We need a double gear for the second step of a small greased gearbox, two per robot, so 120,000 a year. It turns freely on a fixed 5 mm steel pin, at about 83 rpm, in both directions.

Take the pin's axis and the case's thrust face as datum. That face is 9 mm across; the lid's, also 9 mm, is at 14.4.

- Driving pinion: 15 teeth, module 0.8, shifted +0.3, nylon, from 0.2 to 8.2, centre 22.8 mm away. The ratio here is 2.8. Above it, up to 13.2, a worm wheel of 13.2 mm radius turns on the same centre.
- Driven gear: 45 teeth, module 1, shifted -0.3, glass-filled nylon, from 6.7 to 13.7, centre 30 mm away. The ratio is 3.

At the worst, 84 N acts on the teeth toward the driven gear and 38 N on the others. Pressure angle is 20°.

The ratios and centres call for 42 teeth of module 0.8 and 15 of module 1, in one piece. I mould it in acetal, which slides well on steel and against nylon.

The small pinion carries most. Over 7 mm of shared face and with a form factor of 0.35, 84/(7 x 1 x 0.35) = 34 MPa at peak, about half of what acetal bears. Its +0.3 shift thickens the roots and avoids undercut; the large gear takes -0.3, to match its partner.

The large gear is 6 mm wide and ends 0.5 mm below the driven gear. A recess leaves a 2.4 mm web, so the rim cools evenly.

The bore is 5.15 mm at its waist and opens toward both ends, since a core pin enters from each side. The gate sits on a small pad 6 mm from the axis, outside the 9 mm thrust face, so its scar can't rub.

The part in CadQuery (millimetres):

```python
"""Middle gear. Z runs along the pin's axis, from the case to the lid; the case's thrust face lies at z = 25.3."""

from math import acos, cos, degrees, pi, radians, sin, tan
import cadquery as cq

DRAFT = 0.75
BORE_DRAFT = 0.55
FIRST_M, FIRST_TEETH = 0.8, (15, 42)
LAST_M, LAST_TEETH = 1, (15, 45)
SHIFT = 0.3  # plus on the pinions, minus on their wheels
BACKLASH = 0.1  # of the module, off each tooth
GEAR_Z = 25.5
MIDDLE_FACE = 6
GEAR_TOP_Z = 39.5
GEAR_BORE = 5.15
GATE_PAD = (6, 2.2)  # from the axis, width: a cluster gear's gate scar runs clear of the bosses that take its thrust


def slope(angle):
    return tan(radians(angle))


def polar(r, angle):
    return r * cos(radians(angle)), r * sin(radians(angle))


def block(x, y, z0, z1, corner, draft=DRAFT):
    """A rib or pocket over the spans x and y at z0, narrowing toward z1."""
    sections = []
    for z, less in ((z0, 0), (z1, abs(z1 - z0) * slope(draft))):
        section = cq.Sketch().rect(x[1] - x[0] - 2 * less, y[1] - y[0] - 2 * less).vertices().fillet(corner - less)
        sections.append(section.reset().moved(cq.Location(cq.Vector(sum(x) / 2, sum(y) / 2, z))))
    return cq.Workplane("XY").placeSketch(*sections).loft(ruled=True)


def turned(profile):
    """A solid of revolution about the Z axis, from (radius, height) points."""
    return cq.Workplane("XZ").polyline(profile).close().revolve(360, (0, 0), (0, 1))


def tip_r(module, teeth, shift):
    return module * (teeth / 2 + 1 + shift)


def toothed(module, teeth, shift, z0, z1):
    """Involute teeth of 20 degrees, with a tooth on +X."""
    pitch, tip, root = module * teeth / 2, tip_r(module, teeth, shift), module * (teeth / 2 - 1.25 + shift)
    base = pitch * cos(radians(20))
    involute = lambda r: tan(acos(base / r)) - acos(base / r)
    half = lambda r: degrees((pi / 2 + 2 * shift * slope(20) - BACKLASH) / teeth + involute(pitch) - involute(max(r, base)))
    at = lambda r, side, k: polar(r, k * 360 / teeth + side * half(r))
    foot = max(root, base)
    knee = foot + 0.4 * (tip - foot)
    outline = cq.Workplane("XY", origin=(0, 0, z0)).moveTo(*at(root, -1, 0))
    for k in range(teeth):
        if foot > root:
            outline = outline.lineTo(*at(foot, -1, k))
        outline = (
            outline.threePointArc(at(knee, -1, k), at(tip, -1, k))
            .lineTo(*at(tip, 1, k))
            .threePointArc(at(knee, 1, k), at(foot, 1, k))
        )
        if foot > root:
            outline = outline.lineTo(*at(root, 1, k))
        outline = outline.lineTo(*at(root, -1, k + 1))
    return outline.close().extrude(z1 - z0)


def groove(r0, r1, z0, z1):
    """A ring-shaped pocket, open at z0."""
    lean = abs(z1 - z0) * slope(2)
    return turned([(r0, z0), (r1, z0), (r1 - lean, z1), (r0 + lean, z1)])


def gear_bore():
    """A running bore with a lead-in, drafted from both ends to a waist."""
    r, waist = GEAR_BORE / 2, (GEAR_Z + GEAR_TOP_Z) / 2
    mouth = r + (waist - GEAR_Z) * slope(BORE_DRAFT)
    return turned([(0, GEAR_Z), (mouth + 0.4, GEAR_Z), (mouth, GEAR_Z + 0.4), (r, waist), (mouth, GEAR_TOP_Z), (0, GEAR_TOP_Z)])


def gate_pad(web, face):
    """A short rib beside the hub, on +X, from the web to the height of the hub's face."""
    r, half = GATE_PAD[0], GATE_PAD[1] / 2
    return block((GEAR_BORE / 2, r + half), (-half, half), web, face, 0.6)


step = GEAR_Z + MIDDLE_FACE
result = (
    toothed(FIRST_M, FIRST_TEETH[1], -SHIFT, GEAR_Z, step)
    .union(toothed(LAST_M, LAST_TEETH[0], SHIFT, step, GEAR_TOP_Z))
    .cut(groove(4.6, tip_r(FIRST_M, FIRST_TEETH[1], -SHIFT) - 4, GEAR_Z, step - 2.4))
    .union(gate_pad(step, GEAR_Z))
    .cut(gear_bore())
)
```
